Please design the lid over the wiring round a spraying drone's battery. Datum: ground midway between the rotors, z up, y rearward, sizes in mm.

It presses on a seal that lies at z 482, but climbs to z 487 over a tie that crosses it between y 142 and 214 on each side. The seal follows the frame: (±123, 76), (±123, 218), (±60, 252), (±52, 276), (±12, 286). It also runs round the battery bay, along x ±81.7 and y 168.2. The battery bay, |x| under 80.5 and y 80 to 167, stays open above; a 4.5 kg pack is lowered into it.

M3 inserts wait at z 499, at (±95, 99), (±80, 222) and (±56, 186). A 44 × 22 battery socket comes up through the lid at (0, 189); its foam gasket reaches z 504.3 uncompressed. A battery catch stands on the lid at z 506, with M3 screws at (-90.5, 111) and (-90.5, 131), which run into two more inserts at z 499.

The lid also covers the arm hinges. Their bolt heads, 10.5 wide, top out at z 485.3 at (±155, 165) and must stay reachable. Round them M4 screw heads, 7 wide, reach z 488.5 at (±130, 152), (±130, 212) and (±147.5, 220). Expect spray, sun and hosing. 1,500 a year.

The lid has to keep water off the wiring yet leave the battery's way open, so it is a horseshoe with side wings over the hinges. I mould it in UV-stabilised PC-ABS, with a 2.5 mm skin and the parting along the rim, which steps up over the ties. Plain PC-ABS would turn brittle in the sun.

Its top lies at z 506, which puts the underside at 503.5 and squeezes the socket's gasket by 0.8 mm. The socket's opening is 45 × 23 mm.

Round the bay the edge slopes in as a funnel, 4 mm wide and 6 mm deep, so a pack that is lowered slightly off line finds its way.

Six screw wells go down to the inserts at z 499. Each leaves 2 mm under the screw's head and is 6.2 mm wide at its floor. Two more bosses back up the catch, so its screws don't bend the skin.

These eight screws pass through the lid inside the seal: hosing fills the wells and, past dry screws, could seep to the wiring. So I set all eight in a neutral alkoxy silicone sealant, which is safe on polycarbonate. It goes under all eight heads, and also under the catch's foot round its two screws, since water could creep in both above and below the foot. It must be renewed whenever a screw has been out.

The well bosses at (±80, 222) are trimmed to end within the skin under the bevel. At full height they would stand up to 2.8 mm out of it and widen upward there, an undercut of 0.05 mm.

An 11.5 mm hole over each hinge bolt lets the 10.5 mm head out without lifting the lid. The outer edges of the top are bevelled, and a low hump covers the tail.

CAD program (CadQuery, mm):

```python
"""Rear cover, moulded in UV-stabilised PC-ABS."""

from math import cos, radians, sin, tan
import cadquery as cq

SKIN = 2.5
DRAFT = 0.6
CLEAR_3 = 3.4  # for M3 screws, which are set in sealant
FRONT, REAR = -1, 1
ROTOR_X, ROTOR_Y = 632, 416
ARM_Z = {FRONT: 408, REAR: 457}  # stepped, so that the arms fold past each other
ARM_SWEEP = {FRONT: 23, REAR: 25}
ARM_L = 538
PIVOT_OFFSET = 26
SOCKET_HALF = 24.5
TIE_PAD, TIE_T = [(-43, 33), (-22, 33), (22, -21), (22, -32)], {FRONT: 2, REAR: 3}
WING = {FRONT: [(-20, -35.5), (31, -35.5), (36, -30), (36, 26), (-34, 60)], REAR: [(-34, -35.5), (31, -35.5), (36, -30), (36, 26), (-50, 54)]}
CLIP_REACH = 50
SIDE_X = {end: ROTOR_X - ARM_L * cos(radians(ARM_SWEEP[-end])) + PIVOT_OFFSET * (1 + sin(radians(ARM_SWEEP[-end]))) - CLIP_REACH for end in (FRONT, REAR)}
REAR_DECK = ARM_Z[REAR] - SOCKET_HALF  # top of the rear frame's deck, on which the hinge sockets stand
RAIL_X = 104.5
REAR_FRONT = 76
SEAL_T = 2.5
REAR_PLAN = [(SIDE_X[REAR], REAR_FRONT), (SIDE_X[REAR], 218), (60, 252), (52, 276), (12, 286)]
REAR_RIM, WING_TOP, COVER_TOP, COVER_BEVEL = 479.5, 491.5, 506, 17
HUMP_PLAN, HUMP_TOP = [(48, 204), (48, 248), (42, 264), (0, 272)], 520
COVER_SCREWS = [(95, 99), (80, 222), (56, 186)]
COVER_BOSS = 499
WELL_X = 80.5
WELL_TO = 167
WELL_FUNNEL = (4, 6)  # width and depth of the lead-in round its mouth
CATCH_AT = (-81, 121, COVER_TOP)
CATCH_SCREWS = [(-9.5, -10), (-9.5, 10)]
INLET_Y = 189
INLET = (44, 22)
UP = (0, 0, 1)


def mirrored(half):
    """A plan from its half on +x."""
    return [*half, *[(-x, y) for x, y in half[::-1] if x]]


def rectangle(x0, y0, x1, y1):
    return [(x0, y0), (x1, y0), (x1, y1), (x0, y1)]


def inset(points, by):
    """The polygon with each side moved inward."""
    sides = list(zip(points, [*points[1:], points[0]]))
    hand = 1 if sum(a[0] * b[1] - b[0] * a[1] for a, b in sides) > 0 else -1
    inward = [cq.Vector(a[1] - b[1], b[0] - a[0]).normalized() * hand for a, b in sides]
    moved = [cq.Vector(p) + (m + n) * (by / (1 + m.dot(n))) for p, m, n in zip(points, [inward[-1], *inward], inward)]
    return [(p.x, p.y) for p in moved]


def loft(near, z0, far, z1, plane="XY"):
    """The straight-sided body between two polygons."""
    return (
        cq.Workplane(plane)
        .workplane(offset=z0)
        .polyline(near)
        .close()
        .workplane(offset=z1 - z0)
        .polyline(far)
        .close()
        .loft(ruled=True)
    )


def prism(points, z0, z1, draft=DRAFT, plane="XY"):
    """The polygon at z0, extruded to z1; it narrows by the draft, or widens if that is negative."""
    return loft(points, z0, inset(points, abs(z1 - z0) * tan(radians(draft))), z1, plane)


def pegs(points, z0, z1, d, draft=0):
    """Upright bosses or holes of diameter d at z0."""
    plan = cq.Workplane("XY", origin=(0, 0, z0)).pushPoints(points)
    if not draft:
        return plan.circle(d / 2).extrude(z1 - z0)
    cone = cq.Solid.makeCone(d / 2, d / 2 - (z1 - z0) * tan(radians(draft)), z1 - z0)
    return plan.eachpoint(lambda at: cone.moved(at))


def faceted(facets, inside, by=0.0):
    """The convex body round a point, bounded by facets (three corners each) and their mirror images, each moved inward."""
    body = cq.Workplane("XY", origin=(0, 0, 450)).box(800, 800, 700)
    for a, b, c in ([cq.Vector(p) for p in facet] for facet in facets):
        normal = (b - a).cross(c - a).normalized()
        normal = normal * (1 if normal.dot(a - cq.Vector(inside)) > 0 else -1)
        at = a - normal * by
        for s in (1, -1) if abs(normal.x) > 1e-6 else (1,):
            plane = cq.Plane(origin=(s * at.x, at.y, at.z), normal=(s * normal.x, normal.y, normal.z))
            body = body.cut(cq.Workplane(plane).rect(2000, 2000).extrude(1000))
    return body


def pod_place(side, end):
    sweep = radians(ARM_SWEEP[end])
    return cq.Location(cq.Plane(origin=(side * ROTOR_X, end * ROTOR_Y, ARM_Z[end]), xDir=(side * cos(sweep), end * sin(sweep), 0), normal=UP))


def arm_place(side, end):
    """Two of the four hinges lie upside down, so that all share their pieces."""
    return pod_place(side, end) * cq.Location((-ARM_L, 0, 0), (1, 0, 0), 0 if side != end else 180)


def on_arm(end, points):
    """Points about a left hinge, in the body's plan."""
    return [(arm_place(1, end) * cq.Location((x, y, 0))).toTuple()[0][:2] for x, y in points]


HORSESHOE = mirrored([(WELL_X + 1.2, WELL_TO + 1.2), (WELL_X + 1.2, REAR_FRONT), *REAR_PLAN])  # the rear frame round the battery
CATCH_BOSSES = [(CATCH_AT[0] + x, CATCH_AT[1] + y) for x, y in CATCH_SCREWS]


def cover_skin(by):
    base, plan = REAR_RIM + SEAL_T - bool(by), mirrored(REAR_PLAN)
    top = inset(plan, COVER_BEVEL)
    bevels = [[(*plan[k], WING_TOP + 2), (*plan[k + 1], WING_TOP + 2), (*top[k], COVER_TOP)] for k in range(2)]
    horseshoe = prism(inset(HORSESHOE, by), base, COVER_TOP - by, 1)
    tail = prism(inset(mirrored([(56, 230), *REAR_PLAN[2:]]), by), base, WING_TOP + 6 - by, 1)
    wings = (
        prism(inset(on_arm(REAR, [*WING[REAR], (-60, 30)]), by), base, WING_TOP - by, 1)
        .cut(prism(inset(plan, SKIN - by), WING_TOP, base - 1, 1))
        .mirror("YZ", union=True)
    )
    hump = prism(inset(mirrored(HUMP_PLAN), by - 3), WING_TOP - 3, HUMP_TOP - by, 14)
    (wide, deep), mouth = WELL_FUNNEL, inset(rectangle(-WELL_X, 0, WELL_X, WELL_TO), -1.2 * (1 + by))
    funnel = loft(mouth, COVER_TOP - deep, inset(mouth, -wide), COVER_TOP)
    return (
        horseshoe.intersect(faceted(bevels, (0, 150, 450), by))
        .cut(funnel)
        .union(tail.add(hump).add(wings), clean=False)
    )


def over_tie(by):
    """The step by which seal and cover climb over each end of the rear tie."""
    top, back, front = SOCKET_HALF + TIE_T[REAR] + by, TIE_PAD[-1][1] - by, TIE_PAD[0][1] + by
    step = prism([(back - 0.5, -18), (back, -top), (front, -top), (front + 0.5, -18)], -52, 0, 0, "YZ")
    return (
        cq.Workplane(obj=step.val().moved(arm_place(1, REAR)))
        .intersect(prism(rectangle(RAIL_X, 100, SIDE_X[REAR] + 0.5, 240), REAR_DECK, COVER_TOP))
        .mirror("YZ", union=True)
    )


cover = cover_skin(0).clean().cut(cover_skin(SKIN)).cut(over_tie(SEAL_T))

# The well bosses are trimmed to end within the skin, also under the bevel
cover = cover.union(cover_skin(0.5).intersect(pegs(mirrored(COVER_SCREWS), COVER_BOSS, COVER_TOP - 1, 10, -1)))
cover = cover.union(pegs(CATCH_BOSSES, COVER_BOSS, COVER_TOP - 1, 8, -1))
cover = cover.cut(pegs(mirrored(COVER_SCREWS), COVER_BOSS + 2, COVER_TOP, 6.2, -1))
cover = cover.cut(pegs([*mirrored(COVER_SCREWS), *CATCH_BOSSES], COVER_BOSS, COVER_TOP, CLEAR_3))

cover = cover.cut(pegs(mirrored(on_arm(REAR, [(0, PIVOT_OFFSET)])), WING_TOP - SKIN, WING_TOP, 11.5))  # over the pivot bolts
cover = cover.cut(cq.Workplane("XY", origin=(0, INLET_Y, COVER_TOP)).box(INLET[0] + 1, INLET[1] + 1, 2 * SKIN))  # battery socket

result = cover
```
